Technicians reach a drone's electronics through an opening in the top of the rear fuselage. Design its removable cover; 60 are needed a year. Coordinates are y aft and z up, in mm.

- The opening runs from y 333 to 628. Its side edges fall from z 460 to z 428, in walls 1.5 thick. The rear corners have an 11 mm radius.
- A 6 mm plywood frame stands across each end of the opening, centred on y 333 and y 628. Its edge lies about 1.6 to 2.2 below the outer surface, under the cover's end.
- The cover continues the fuselage's shape: half width 111 and top at z 509 at y 330; 79 and 467 at y 580.
- Two M4 threaded lugs stand on the centre line at y 345 and 616, their tops about 10 below the outer surface.
- A satellite antenna, 30 across, 60 tall and 22 g, stands upright at y 582 on a 1/4-36 bulkhead jack, 8 across flats.
- Suction in flight reaches 750 Pa.
- Nothing may stand proud except the antenna and its seat.
- Sun and light rain.

The cover is a thin, doubly curved shell with bosses, lips and ribs inside. Sintered PA12 makes it in one piece without a tool.

Suction on about 0.054 m² pulls with some 40 N, so two M4 screws are plenty for the pull. Each stands in a 13 mm boss with a 4 mm floor on its lug, and its head lies sunk below the surface.

The screws hold only the centre line, though. At 750 Pa a bare 1.5 mm wall, with a modulus of 1650 MPa, would bend so far that the side edges rise about 3 mm at mid-length. So four ribs, 2 mm thick, cross the inside from lip to lip. Those at y 380 and 430 are 12 mm deep, those at y 480 and 545 only 8 mm, to clear the leads and the air hose that pass beneath. Even a shallow rib, with the 70 mm or so of wall that it carries, has a second moment of area of about 420 mm⁴ against the bare wall's 20. That is 21 times as stiff, and keeps the rise under 1 mm.

The general wall is 1.5 mm. Along the side edges a rim about 3.3 mm thick stiffens the free edge. Lips 1.5 mm thick reach 6 mm down inside the fuselage walls with 0.6 mm of clearance at the front and about 0.4 mm at the rear, where the walls lean in, so they locate the cover sideways without jamming when the nylon grows. The gap round the outside is 0.2 mm, except at the rear.

Lengthwise, 0.2 mm at each end would be too little. Sintering holds about 0.3 %, or 0.9 mm on 295, and 30 K of warming in the sun adds another 0.9 mm, against 0.4 mm of gap and 0.5 mm of play in two round screw holes. So the rear screw's hole, counterbore and boss are drawn out along y, 1.5 mm forward and 0.5 mm aft, and the rear edge has a gap of 1 mm. A cover that comes out long is trimmed there to 1 mm at fitting; a short one leaves up to 1.9 mm, and its end still lies over the frame. With the play there is, the slot lets the cover grow 2 mm between its screws, where 1.6 mm can come together on 271, or come out 1 mm short, where sintering can take 0.8 mm. The rear screw has a locking patch and is only just tightened, so that the cover can slide under its head.

The antenna needs a level seat on a sloping top, so a 28 mm pad rises 2 mm above the surface. Below it a hexagonal pocket, 8.4 mm across flats, holds the jack while its nut is tightened.

CAD program (CadQuery, mm):

```python
"""Avionics hatch."""

import math
import cadquery as cq

SEAM = 0.2
SHELL = 1.5
PLY, FRAME = 4, 6  # floor under a screw's head; thickness of the frames across the opening's ends
CLEAR = {2.2: 2.5, 2.9: 3.2, 3: 3.4, 4: 4.5, 5: 5.5}  # clearance holes


class SMA:
    """SMA bulkhead, 1/4-36 UNS."""
    hole, wall, flats = 6.5, 3, 8


class FUSELAGE:
    """Rows: y, half width, bottom, top, height of the widest line, fullness above and below it."""
    nose, point, draft = -532, 1500, 3
    rows = [
        (-532, 0, 364, 364, 364, 2.0, 2.0),
        (-495, 55, 311, 415, 367, 2.0, 2.0),
        (-385, 93, 282, 471, 390, 2.2, 2.3),
        (-200, 117, 268, 511, 434, 2.3, 2.7),
        (0, 124, 266, 527, 472, 2.4, 2.9),
        (160, 122, 268, 529, 478, 2.4, 2.9),
        (330, 111, 280, 509, 459, 2.4, 2.7),
        (580, 79, 311, 467, 412, 2.3, 2.4),
        (800, 59, 336, 450, 398, 2.2, 2.2),
        (1020, 49, 352, 451, 402, 2.2, 2.2),
        (1240, 42, 368, 451, 409, 2.5, 2.5)]


NOSE_SEAM = -385
SADDLE_FRONT = -45
SADDLE_REAR = 333
HATCH_END = 628
SILL = [(NOSE_SEAM, 421), (SADDLE_FRONT, 460), (SADDLE_REAR, 460), (HATCH_END, 428)]  # the shells' upper edge: y, z
TRIM_R = 11
LIP = 6


class RIBS:
    """Across the cover, against suction. Rows: y, depth."""
    thick = 2
    rows = [(380, 12), (430, 12), (480, 8), (545, 8)]


SLOTS = [(0, 0), (1.5, 0.5)]  # how far the front and the rear screw's holes are drawn out, forward and aft
REAR_GAP = 1  # lets the cover grow in the sun; trimmed to this at fitting


class LUG:
    """Carries a hatch or a tray; its tongue is bonded into a frame."""
    side, under = 18, 10


HATCH_LUGS = [(SADDLE_REAR, 1), (HATCH_END, -1)]  # frame, and the way it faces
ANTENNA_Y = 582


def count_up_to(values, limit):
    """How many of the rising values do not exceed the limit."""
    return sum(v <= limit for v in values)


def run_along(points):
    """The distance run at each point of a polyline."""
    run = [0]
    for a, b in zip(points, points[1:]):
        run.append(run[-1] + math.dist(a, b))
    return run


def block(x0, x1, y0, y1, z0, z1):
    return cq.Workplane(origin=(x0, y0, z0)).box(x1 - x0, y1 - y0, z1 - z0, centered=False)


def slot_rod(y, z0, z1, d, slot):
    """An upright rod, drawn out along y so far forward and so far aft."""
    fore, aft = slot
    base = cq.Workplane(origin=(0, y + (aft - fore) / 2, z0))
    if fore + aft == 0:
        return base.circle(d / 2).extrude(z1 - z0)
    return base.slot2D(d + fore + aft, d, 90).extrude(z1 - z0)


def hull_turn(hull, y):
    """The run along a hull, in a measure that keeps its ends round."""
    return math.acos(1 - 2 * (y - hull.nose) / (hull.point - hull.nose))


def hull_row(hull, y):
    """Half width, bottom, top, widest line and fullness at y, on cubic splines through the rows."""
    knots = [hull_turn(hull, row[0]) for row in hull.rows]
    k = min(count_up_to(knots, hull_turn(hull, y)), len(knots) - 1) - 1
    step = knots[k + 1] - knots[k]
    t, row = (hull_turn(hull, y) - knots[k]) / step, []
    for v in list(zip(*hull.rows))[1:]:
        bend = [0.0] * len(v)
        for i in 20 * list(range(1, len(v) - 1)):
            a, b = knots[i] - knots[i - 1], knots[i + 1] - knots[i]
            bend[i] = (6 * ((v[i + 1] - v[i]) / b - (v[i] - v[i - 1]) / a) - a * bend[i - 1] - b * bend[i + 1]) / (2 * (a + b))
        row.append(v[k] * (1 - t) + v[k + 1] * t - step ** 2 * t * (1 - t) * ((2 - t) * bend[k] + (1 + t) * bend[k + 1]) / 6)
    return row


def hull_quarter(hull, y, up, count=8):
    """Points (x, z) and normals of a section, evenly from the keel or crown to the widest line. It leans in by the draft."""
    half, bottom, top, mid, above, below = hull_row(hull, y)
    high, power = (top - mid, above) if up > 0 else (mid - bottom, below)
    fine = []
    for k in range(401):
        s, c = math.sin(k * math.pi / 800), abs(math.cos(k * math.pi / 800))
        r = (s ** power + c ** power) ** (-1 / power)
        fine.append((half * r * s, mid + up * r * c * (high - math.tan(math.radians(hull.draft)) * half * r * s)))
    run, points = run_along(fine), []
    for k in range(count + 1):
        i = min(count_up_to(run, run[-1] * k / count), 400) - 1
        (x0, z0), (x1, z1), step = fine[i], fine[i + 1], run[i + 1] - run[i]
        t = (run[-1] * k / count - run[i]) / step
        normal = (1, 0) if k == count else (up * (z0 - z1) / step, up * (x1 - x0) / step)
        points.append((x0 + t * (x1 - x0), z0 + t * (z1 - z0), *normal))
    return points


def hull_edge(hull, y, up, inset=0.0):
    """A quarter of the section at y, inset square to the skin."""
    points, normals = [], []
    for (x, z, nx, nz), (xa, za, *_) in zip(hull_quarter(hull, y, up), hull_quarter(hull, y - 0.05, up)):
        slope = ((x - xa) * nx + (z - za) * nz) / 0.05
        step = inset * math.hypot(1, slope)
        points.append(cq.Vector(x - nx * step, y, z - nz * step) if points else cq.Vector(0, y, z - step / nz))
        normals.append(cq.Vector(up * nz, 0, -up * nx))
    pace = sum((b - a).Length for a, b in zip(points, points[1:])) / (len(points) - 1)
    return cq.Edge.makeSpline(points, tangents=[normals[0] * pace, normals[-1] * pace], parameters=list(range(len(points))), scale=False)


def hull_wire(hull, y, inset=0.0):
    upper, lower = (hull_edge(hull, y, up, inset) for up in (1, -1))
    return cq.Wire.assembleEdges([upper, lower, lower.mirror("YZ"), upper.mirror("YZ")])


def hull_stations(hull, y0, y1):
    """Where a loft takes its sections: evenly along the outline, so closer together round a nose."""
    fine = [y0 + (y1 - y0) * (1 - math.cos(k * math.pi / 60)) / 2 for k in range(61)]
    outline = [(y, hull_row(hull, y)[0]) for y in fine]
    run = run_along(outline)
    ends = min(outline[0][1], outline[-1][1]) < outline[30][1] * 0.6 and y1 - y0 < 200
    count = 16 if ends else max(round((hull_turn(hull, y1) - hull_turn(hull, y0)) / 0.06), 4)
    stations = [y0]
    for k in range(1, count):
        i = count_up_to(run, run[-1] * k / count) - 1
        stations.append(fine[i] + (fine[i + 1] - fine[i]) * (run[-1] * k / count - run[i]) / (run[i + 1] - run[i]))
    return stations + [y1]


def hull_body(hull, y0, y1, inset=0.0):
    return cq.Workplane(obj=cq.Solid.makeLoft([hull_wire(hull, y, inset) for y in hull_stations(hull, y0, y1)]))


def crown(y):
    return hull_row(FUSELAGE, y)[2]


def flank(y, z, inset=0.0):
    """How far out the fuselage's skin, or a face so far inside it, lies at y and z."""
    points = []
    for up in (1, -1):
        for (x, high, nx, nz), (xa, za, *_) in zip(hull_quarter(FUSELAGE, y, up, 100), hull_quarter(FUSELAGE, y - 0.05, up, 100)):
            step = inset * math.hypot(1, ((x - xa) * nx + (high - za) * nz) / 0.05)
            points.append((high - nz * step, x - nx * step))
    points.sort()
    k = min(max(count_up_to(points, (z,)), 1), len(points) - 1)
    (z0, x0), (z1, x1) = points[k - 1], points[k]
    return max(x0 + (x1 - x0) * (z - z0) / (z1 - z0), 0)


def sill(y):
    k = min(max(count_up_to(SILL, (y,)), 1), len(SILL) - 1)
    (y0, z0), (y1, z1) = SILL[k - 1], SILL[k]
    return z0 + (z1 - z0) * (y - y0) / (y1 - y0)


def above_sill(y0, y1, lift, top=600, round_end=0):
    corner = (y1, sill(y1) + lift)
    body = (
        cq.Workplane("YZ")
        .polyline([(y0, sill(y0) + lift), corner, (y1, top), (y0, top)])
        .close()
        .extrude(200, both=True)
    )
    if round_end:
        body = body.edges("|X").edges(cq.selectors.NearestToPointSelector((0, *corner))).fillet(round_end)
    return body


def hatch_lug(frame_y, way):
    """The middle of a lug's top face: y, z."""
    return frame_y + way * (FRAME + LUG.side) / 2, round(crown(frame_y)) - LUG.under


y0 = SADDLE_REAR
y1 = HATCH_END


def lip_section(y):
    x, z = min(flank(y, sill(y) - down) for down in (0, LIP)) - SHELL - 0.6, sill(y)
    return cq.Wire.makePolygon([(x, y, z - LIP), (x, y, z + 2), (x - SHELL, y, z + 2), (x - SHELL, y, z - LIP)], close=True)


def stock(inset=0.0):
    return hull_body(FUSELAGE, y0 - 5, y1 + 5, inset)


lip = cq.Solid.makeLoft([lip_section(y0 + 24 + (y1 - y0 - 48) * k / 8) for k in range(9)])

cover = (
    stock().intersect(above_sill(y0 + SEAM, y1 - REAR_GAP, SEAM, round_end=TRIM_R))
    .cut(stock(SHELL).intersect(above_sill(y0 - 2, y1 + 2, 4)))
    .cut(stock(2 * SHELL + 0.3))
)
rim = stock(SHELL + 0.05)
for front, rear in ((y0 - 3, y0 + 20), (y1 - 20, y1 + 3)):  # the rim stops short of the frames
    cover = cover.cut(rim.intersect(block(-200, 200, front, rear, 400, 470)))
cover = cover.union(cq.Workplane(obj=lip)).union(cq.Workplane(obj=lip.mirror("YZ")))

mid_skin = stock(SHELL / 2)
for y, deep in RIBS.rows:  # each is a full slice first, then hollowed to its depth
    cover = cover.union(mid_skin.intersect(above_sill(y - RIBS.thick / 2, y + RIBS.thick / 2, 1)))
    cover = cover.cut(stock(SHELL + deep).intersect(above_sill(y - RIBS.thick, y + RIBS.thick, 0)))

for lug, slot in zip(HATCH_LUGS, SLOTS):
    y, z = hatch_lug(*lug)
    cover = (
        cover.union(slot_rod(y, z, z + 40, 13, slot).intersect(mid_skin))
        .cut(slot_rod(y, z + PLY, z + 40, 8.6, slot))
        .cut(slot_rod(y, z, z + 40, CLEAR[4], slot))
    )

# The seat of an SMA bulkhead, its hole, and the hexagon that keeps it from turning
seat = cq.Workplane(origin=(0, ANTENNA_Y, round(crown(ANTENNA_Y)) + 2))
cover = (
    cover.union(seat.circle(28 / 2).extrude(-SMA.wall - 3))
    .cut(seat.circle(SMA.hole / 2).extrude(-SMA.wall - 1))
    .cut(seat.workplane(offset=-SMA.wall).polygon(6, (SMA.flats + 0.4) / math.cos(math.pi / 6)).extrude(-5))
)

result = cover
```
